Closes the crossed roller bearing at the output of a reducer and holds its shaft seal. Heights are from the split face, negative toward the driven link.

- 28 rollers, 5 x 4.8, crossed at 45° on a 62 circle in the split plane; up to 780 N each.
- Front half of the race: flat, 85 across, with a 1 mm O-ring in a groove from 71.5 to 74.2 across that seals on this part's split face.
- Twenty M3 cap screws on a 79 circle, heads 5.5 across, bearing on this part at -7: sixteen at 22.5° steps, four halfway between neighbours at quarter turns.
- Lip seal 60 x 70 x 5, seat to DIN 3760, lip 3.5 from its closed side. The lip must run between -5 and -7.5 on the turning ring's 60 mm track.
- The driven link turns at -11.5. Nothing may touch it.
- Must pass an 86 bore.

The two jobs ask for different things: a hard flank for the rollers and an accurate bore for the seal. One piece of 100Cr6 does both. It is turned from tube, drilled soft, induction hardened on the raceway only, and ground.

The screw heads sit at -7, but the seal needs more depth than that leaves, so a boss inside the screw circle runs on to -11. That is 0.5 short of the link. At 72.5 across it leaves 0.5 mm beside the heads, which its root radius fills.

The seal's seat is 70 across and 5.9 deep, with a 20° lead-in 0.8 long. Its ledge at -5.1 puts the lip at about -6.6, on the track. All twenty holes are 3.2 clearance holes, since the threads lie in the pieces ahead.

The model, in FreeCAD:

```python
"""Rear race. z = 0 is the front of the housing's flange, 35 ahead of the split face; the driven link lies toward -Z."""

import FreeCAD as App
import Part
from FreeCAD import Vector
from math import cos, radians, sin, sqrt, tan

EDGE = 0.3  # broken edges and small lead-ins
BARREL_D = 85
HOUSING_Z = -28
HALF_T = 7
RACE_Z = HOUSING_Z - HALF_T
REAR_Z = RACE_Z - HALF_T
SEAL_BOSS_D = 72.5
SEAL_BOSS_R = 0.5
SEAL_BOSS_Z = -46
ROLLER_PCD = 62
ROLLER_D = 5
VEE = ROLLER_D / sqrt(2)  # from the roller circle to the root of each 90 degree V
HALF_BORE = ROLLER_PCD + 1
RELIEF_W = 1.1  # wheel relief at the root of each V
RELIEF_DEPTH = 0.3
SEAL_D = 70
SEAL_T = 5
SEAL_SEAT_Z = SEAL_BOSS_Z + SEAL_T + 0.9  # DIN 3760 seat
SEAL_ENTRY = (0.8, 20)  # DIN 3760 lead-in of the seat: long, degrees
REAR_PCD = 79
REAR_HOLE_D = 3.2
HOUSING_SCREWS = 16
RACE_SCREWS = 4
RACE_SCREW_ANGLE = 2.5 * 360 / HOUSING_SCREWS


def line(*points):
    """The edges of a half section through these (radius, height)."""
    return Part.makePolygon([Vector(r, 0, z) for r, z in points]).Edges


def arc(*points):
    """The arc of a half section through three (radius, height)."""
    return Part.Arc(*[Vector(r, 0, z) for r, z in points]).toShape()


def outer_raceway(way):
    """One flank of the outer V with its half of the relief, from the bore to the split; way is +1 on the housing's side."""
    root_r = ROLLER_PCD / 2 + VEE
    return [(HALF_BORE / 2, RACE_Z + way * (root_r - HALF_BORE / 2)), (root_r - RELIEF_W / 2, RACE_Z + way * RELIEF_W / 2),
            (root_r + RELIEF_DEPTH, RACE_Z + way * RELIEF_W / 2), (root_r + RELIEF_DEPTH, RACE_Z)]


def seal_entry():
    """The lead-in of the seal's seat, from the boss's end into the bore."""
    length, angle = SEAL_ENTRY
    return [(SEAL_D / 2 + length * tan(radians(angle)), SEAL_BOSS_Z), (SEAL_D / 2, SEAL_BOSS_Z + length)]


barrel_r = BARREL_D / 2
boss_r = SEAL_BOSS_D / 2
seal_r = SEAL_D / 2
bulge = SEAL_BOSS_R * (1 - sqrt(0.5))  # from a fillet's tangent lines to its middle

section = line((seal_r, SEAL_SEAT_Z - SEAL_BOSS_R), *seal_entry()[::-1],
               (boss_r - EDGE, SEAL_BOSS_Z), (boss_r, SEAL_BOSS_Z + EDGE), (boss_r, REAR_Z - SEAL_BOSS_R))
section.append(arc((boss_r, REAR_Z - SEAL_BOSS_R), (boss_r + bulge, REAR_Z - bulge), (boss_r + SEAL_BOSS_R, REAR_Z)))
section += line((boss_r + SEAL_BOSS_R, REAR_Z), (barrel_r - EDGE, REAR_Z), (barrel_r, REAR_Z + EDGE),
                (barrel_r, RACE_Z - EDGE), (barrel_r - EDGE, RACE_Z), *outer_raceway(-1)[::-1],
                (HALF_BORE / 2, SEAL_SEAT_Z), (seal_r - SEAL_BOSS_R, SEAL_SEAT_Z))
section.append(arc((seal_r - SEAL_BOSS_R, SEAL_SEAT_Z), (seal_r - bulge, SEAL_SEAT_Z - bulge),
                   (seal_r, SEAL_SEAT_Z - SEAL_BOSS_R)))
race = Part.Face(Part.Wire(section)).revolve(Vector(0, 0, 0), Vector(0, 0, 1), 360)

angles = [i * 360 / HOUSING_SCREWS for i in range(HOUSING_SCREWS)]
angles += [RACE_SCREW_ANGLE + i * 360 / RACE_SCREWS for i in range(RACE_SCREWS)]
holes = [Part.makeCylinder(REAR_HOLE_D / 2, RACE_Z - REAR_Z + 2,
                           Vector(REAR_PCD / 2 * cos(radians(a)), REAR_PCD / 2 * sin(radians(a)), REAR_Z - 1))
         for a in angles]

result = race.cut(Part.makeCompound(holes))
Part.show(result)
```
